One servomotor on a robot arm drives its shaft through a bellows coupling and has to stand off its mounting plate to make room for it. The motor has a 96 mm square flange, an 80 mm pilot 3 mm high, four M6 screws on a 100 mm circle and a shaft 50 mm long; it peaks at about 11 N m. The plate has a 60 mm register, 3.5 mm deep, and M6 threads on the same circle. The driven shaft ends 18 mm behind the plate's face. The coupling is 34 mm across, and the set screw of its motor-side hub lies 39 mm behind that face; it must be tightened after the motor is on. Keep dust out of the coupling.

Length comes first: 18 mm of driven shaft, 50 mm of motor shaft and 2 mm between their ends make 70 mm.

The body is a closed block, sawn from 96 mm square aluminium extrusion so that it matches the motor's flange without milling. Turning gives it a 60 mm spigot on the plate side and an 80 mm seat on the motor side, which keep the two shafts in line. The 50 mm bore leaves 8 mm round the coupling.

Four 7 mm holes run the whole length, so long M6 screws clamp motor and spacer to the plate together and the spacer needs no threads for them. In one side, 39 mm from the plate, an M8 hole lets a key reach the coupling's set screw. A plug closes it afterwards.

The model, in build123d:

```python
"""Motor spacer. Holds the A6 motor off the plate, round its coupling"""

import math
from typing import NamedTuple
from build123d import *

CUT = Mode.SUBTRACT
X, Y, Z = Vector(1, 0, 0), Vector(0, 1, 0), Vector(0, 0, 1)
PITCH = {3: 0.5, 4: 0.7, 5: 0.8, 6: 1, 8: 1.25, 10: 1.5, 12: 1.75, 16: 2, 20: 2.5}


class Holes(NamedTuple):
    """Like holes whose mouths lie in one plane; its z points out of the metal."""
    plane: Plane
    points: list
    d: float
    depth: float
    kind: str = "drill"  # drill, tap or ream
    through: bool = True
    sink: tuple = None  # counterbore: diameter, depth
    pitch: float = None  # of a fine thread
    run: float = None  # of the drill, where it goes on past the thread
    countersink: float = None  # diameter, at 90 degrees


def facing(way, x=0, y=0, z=0):
    """A plane through (x, y, z) that looks along way. Its own x is X, or Y where it looks along X."""
    return Plane((x, y, z), x_dir=Y if abs(Vector(way).X) > 0.999 else X, z_dir=way)


def ring(radius, count, start=0):
    return [polar(radius, start + 360 * k / count) for k in range(count)]


def polar(radius, angle):
    return radius * math.cos(math.radians(angle)), radius * math.sin(math.radians(angle))


def corners(u, v, *radius):
    return [(u, v, *radius), (-u, v, *radius), (-u, -v, *radius), (u, -v, *radius)]


def tapped(plane, points, d, depth, through=False, pitch=None):
    return Holes(plane, points, d, depth, "tap", through, None, pitch)


LEAD_IN = 0.8  # chamfer at the mouth of a seat
SLIP = 0.04
MAIN_MOTOR_SCREWS, A2_MOTOR_SCREWS, WRIST_MOTOR_SCREWS = (ring(radius, 4, 45) for radius in (82.5, 100, 50))


class Motor(NamedTuple):
    """Flange on z = 0, shaft along +z, sockets on the +x side."""
    half: float
    flange: float
    pilot: float
    screws: list
    screw: int
    body: float
    tail_half: float
    length: float
    shaft: tuple  # diameter, length, key
    rotor: float
    sockets: list  # y, z of the power and the resolver socket


WRIST_MOTOR = Motor(48, 10, 40, WRIST_MOTOR_SCREWS, 6, 116, 44, 188, (19, 50, 6), 26, [(-15, -58), (15, -94)])
SPACER = 70


def outline(points, plane=Plane.XY):
    """A face through the corners (u, v) or (u, v, radius)."""
    spans = []
    for before, here, after in zip(points[-1:] + points[:-1], points, points[1:] + points[:1]):
        tip, radius = Vector(*here[:2]), here[2] if len(here) > 2 else 0
        a, b = (Vector(*before[:2]) - tip).normalized(), (Vector(*after[:2]) - tip).normalized()
        half = math.radians(a.get_angle(b)) / 2
        spans.append([tip + a * (radius / math.tan(half)), tip + (a + b).normalized() * (radius / math.sin(half) - radius), tip + b * (radius / math.tan(half))] if radius else [tip])
    edges = []
    for span, following in zip(spans, spans[1:] + spans[:1]):
        if len(span) == 3:
            edges.append(Edge.make_three_point_arc(*span))
        if (following[0] - span[-1]).length > 1e-6:
            edges.append(Edge.make_line(span[-1], following[0]))
    return plane * Face(Wire(edges))


def turned(profile, plane=Plane.XY, mode=Mode.ADD, arc=360):
    """Revolves the profile (radius, height) about the plane's z."""
    half_section = outline(profile, Plane(plane.origin, x_dir=plane.x_dir, z_dir=-plane.y_dir))
    return revolve(half_section, Axis(plane.origin, plane.z_dir), arc, mode=mode)


def disc(radius, start, end, plane=Plane.XY, mode=Mode.ADD, bore=0):
    return turned([(bore, start), (radius, start), (radius, end), (bore, end)], plane, mode)


def prism(points, start, end, plane=Plane.XY, mode=Mode.ADD):
    return extrude(outline(points, plane.offset(start)), end - start, dir=plane.z_dir, mode=mode)


def seat(plane, radius, depth):
    """A bored seat with its lead-in."""
    turned([(0, 1), (radius + LEAD_IN, 1), (radius + LEAD_IN, 0), (radius, -LEAD_IN), (radius, -depth), (0, -depth)], plane, CUT)


def pilot_of(holes):
    """Diameter and full depth of the drill that opens a hole."""
    if holes.kind == "tap":
        pitch = holes.pitch or PITCH[holes.d]
        return holes.d - pitch, holes.run or holes.depth + (0 if holes.through else 3 * pitch)
    if holes.kind == "ream":
        return holes.d - 0.25, holes.depth + (0 if holes.through else 1.5)
    return holes.d, holes.depth


def drill(*patterns):
    for holes in patterns:
        (d, deep), r = pilot_of(holes), holes.d / 2
        mouth = [(0, 0.5), (holes.sink[0] / 2, 0.5), (holes.sink[0] / 2, -holes.sink[1]), (r, -holes.sink[1])] if holes.sink else [(0, 0.5), (r, 0.5)]
        if holes.countersink:
            mouth = [(0, 0.5), (holes.countersink / 2 + 0.5, 0.5), (r, r - holes.countersink / 2)]
        full = deep if holes.kind == "ream" else holes.depth
        step = [(r, -full), (d / 2, -full)][:1 if full == deep else 2] if d < holes.d else []
        floor = [(r, -deep - 0.5), (0, -deep - 0.5)] if holes.through else [*step, (d / 2, -deep), (0, -deep - 0.3 * d)]
        hole = turned(mouth + floor, mode=Mode.PRIVATE)
        add([hole.moved(holes.plane.location * Pos(*p)) for p in holes.points], mode=CUT)


SPACER_SPIGOT = (30, 3)
SPACER_EDGE, SPACER_BORE = corners(WRIST_MOTOR.half, WRIST_MOTOR.half, 12), 25
SPACER_HOLES = Holes(facing(Z, z=SPACER), WRIST_MOTOR_SCREWS, 7, SPACER)
SPACER_PORT = tapped(facing(Y, 0, WRIST_MOTOR.half, 39), [(0, 0)], 8, WRIST_MOTOR.half - SPACER_BORE, True)  # the key reaches the coupling's rear screw through it

with BuildPart() as spacer:
    prism(SPACER_EDGE, 0, SPACER)
    disc(SPACER_SPIGOT[0] - SLIP / 2, -SPACER_SPIGOT[1], 0)
    disc(SPACER_BORE, -SPACER_SPIGOT[1], SPACER, mode=CUT)
    seat(facing(Z, z=SPACER), WRIST_MOTOR.pilot, SPACER_SPIGOT[1] + 1)
    drill(SPACER_HOLES, SPACER_PORT)

result = spacer.part
```
